Inside the base of a folding toy quadcopter, this part latches four arms and frees them all when a central button rises. It is needed 60,000 times a year. Heights are from the tops of its four screw bosses, 9.9 mm from the centre line and midway between the arms; screws are 1.4 mm. Each folded arm ends in a barb 4.2 mm wide, its outer face at radius 11.2 and its end at height -0.1, which swings in from outside and must latch without disturbing the other three. The button's flange, radius 8 toward the bosses, has its top at -2.6 beside the stem at rest and slopes to -2.7 at the rim. It must be stopped after 1 mm, also under 30 N. Posts take the arms' outward pull close behind radius 6.7. Folded propeller blades, 6.6 mm wide, hang 5.9 mm from the centre line with their tips at height 2; they must be kept in line with their arms.

Each arm has to latch alone, so the frame carries four separate rockers on 0.8 mm torsion bars, 6.2 mm from the centre. Hinge and spring are then one moulding. Acetal suits bars that twist at every use: at 10° over 3.4 mm of free length the shear strain is 0.4 x 0.175/3.4 = 2 %.

The rocker turns the button's rise into a drop. Its heel at radius 2.9 is lifted 0.73 mm, and the tooth at radius 11.55 would fall 1.2 mm if the bars did not bend. It overlaps the barb by 0.5 mm. A sloped outer face lets a closing barb push the tooth down.

Four pegs stop the flange at 7.5 N each, about 13 N/mm². Because pegs and teeth are on one piece, the shells' tolerances do not change how far the teeth drop. An angle fin at each corner rises to height 7.8 and guides the blades 4.1 mm either side of the arm's middle, with lead-ins at its ends.

The model, in CadQuery:

```python
"""Catch frame. Four rockers on the round torsion bars of a square frame: lifting a heel lowers its tooth.

Heights here are from the quadcopter's middle seam; the tops of the screw bosses lie at FRAME_Z. The arms lie along x and y.
"""

import math
import cadquery as cq

DRAFT = 0.55
CLEAR_D = 1.7
TRAVEL = 1
COLLAR_TOP = -28.4
FLANGE_T = 1
FLANGE_DROP = 0.1
STOP_PEG_R, STOP_PEG = 7.8, (0.85, 0.9)  # the flange stops on the frame, so only that piece sets how far the teeth drop
PIVOT_R, FRAME_Z, BAR_D, EYE_R, EYE_D, EYE_T = 6.2, -24.8, 0.8, 9.9, 3, 1
FIN_SIDE, FIN_T, FIN_END, FIN_TOP, FIN_LEAD_IN = 4.1, 1, 8.6, -17, (1.5, 0.7)
ROCKER_W = 1.3
TOOTH_W = 2.8
TOOTH_FROM = 9.2
ROCKER = [(2.6, -26.8), (2.9, -27.15), (3.3, -27), (6, -25.6), (7.2, -25.6), (9.4, -26.2), (11.5, -26.2), (12.35, -25.4), (12.35, -25), (11.85, -24.4),
          (11.55, -24.4), (11.55, -25.2), (9.7, -25.2), (7, -23.8), (5.6, -23.8), (2.6, -26)]  # heel, pivot, tooth; it holds the barb by 0.5 and drops 0.9
PIVOT_Z = FRAME_Z + EYE_T / 2
STOP_PEG_Z = COLLAR_TOP + FLANGE_T - FLANGE_DROP + TRAVEL


def blade_fin():
    """Angle fin on one corner of the catch frame; each leg ends in a lead-in for the blade that comes along it."""
    (long, deep), eye, back = FIN_LEAD_IN, EYE_R / math.sqrt(2), FIN_SIDE + FIN_T
    leg = [(FIN_END - long, FIN_SIDE), (FIN_END, FIN_SIDE + deep), (FIN_END, back)]
    angle = [(FIN_SIDE, FIN_SIDE), *leg, (back, back), *[(y, x) for x, y in leg[::-1]]]
    height = FIN_TOP - FRAME_Z
    top = cq.Wire.makePolygon([cq.Vector(x, y, FIN_TOP) for x, y in angle], close=True)
    foot = top.offset2D(height * math.tan(math.radians(DRAFT)), "intersection")[0].moved(cq.Location((0, 0, -height)))
    web = (  # web to the screw's eye
        cq.Workplane("XY", origin=(0, 0, FRAME_Z))
        .polyline([(back - 0.3, back - 0.3), (FIN_END - long, back - 0.3), (FIN_END, back), (FIN_END - 0.3, eye), (eye, FIN_END - 0.3), (back, FIN_END), (back - 0.3, FIN_END - long)])
        .close()
        .extrude(EYE_T)
    )
    return cq.Workplane(obj=cq.Solid.makeLoft([top, foot])).union(web)


def add_four(body, part):
    """The body with the part added on each of its four sides."""
    for turn in range(0, 360, 90):
        body = body.union(part.rotate((0, 0, 0), (0, 0, 1), turn))
    return body


fin = blade_fin()
rocker = (
    cq.Workplane("XY", origin=(TOOTH_FROM, 0, -28))
    .box(max(r for r, _ in ROCKER) - TOOTH_FROM + 0.1, TOOTH_W, 6, centered=(False, True, False))
    .edges(">X and |Z")
    .fillet(0.9)
    .union(cq.Workplane("XY", origin=(0, 0, -28)).box(TOOTH_FROM + 1, ROCKER_W, 6, centered=(False, True, False)))
    .intersect(cq.Workplane("XZ").polyline(ROCKER).close().extrude(TOOTH_W, both=True))
)
bar = cq.Workplane("XZ", origin=(PIVOT_R, 0, PIVOT_Z)).circle(BAR_D / 2).extrude(PIVOT_R, both=True)
stop_pegs = (
    cq.Workplane("XY", origin=(0, 0, STOP_PEG_Z))
    .polarArray(STOP_PEG_R, 45, 360, 4)
    .rect(*STOP_PEG)
    .extrude(FRAME_Z + EYE_T - STOP_PEG_Z)
)
eyes = cq.Workplane("XY", origin=(0, 0, FRAME_Z)).polarArray(EYE_R, 45, 360, 4).circle(EYE_D / 2).extrude(EYE_T)
screw_holes = cq.Workplane("XY", origin=(0, 0, FRAME_Z)).polarArray(EYE_R, 45, 360, 4).circle(CLEAR_D / 2).extrude(EYE_T)

frame = add_four(eyes, fin).union(stop_pegs)
frame = add_four(frame, bar).cut(screw_holes)
frame = add_four(frame, rocker)

result = frame
```
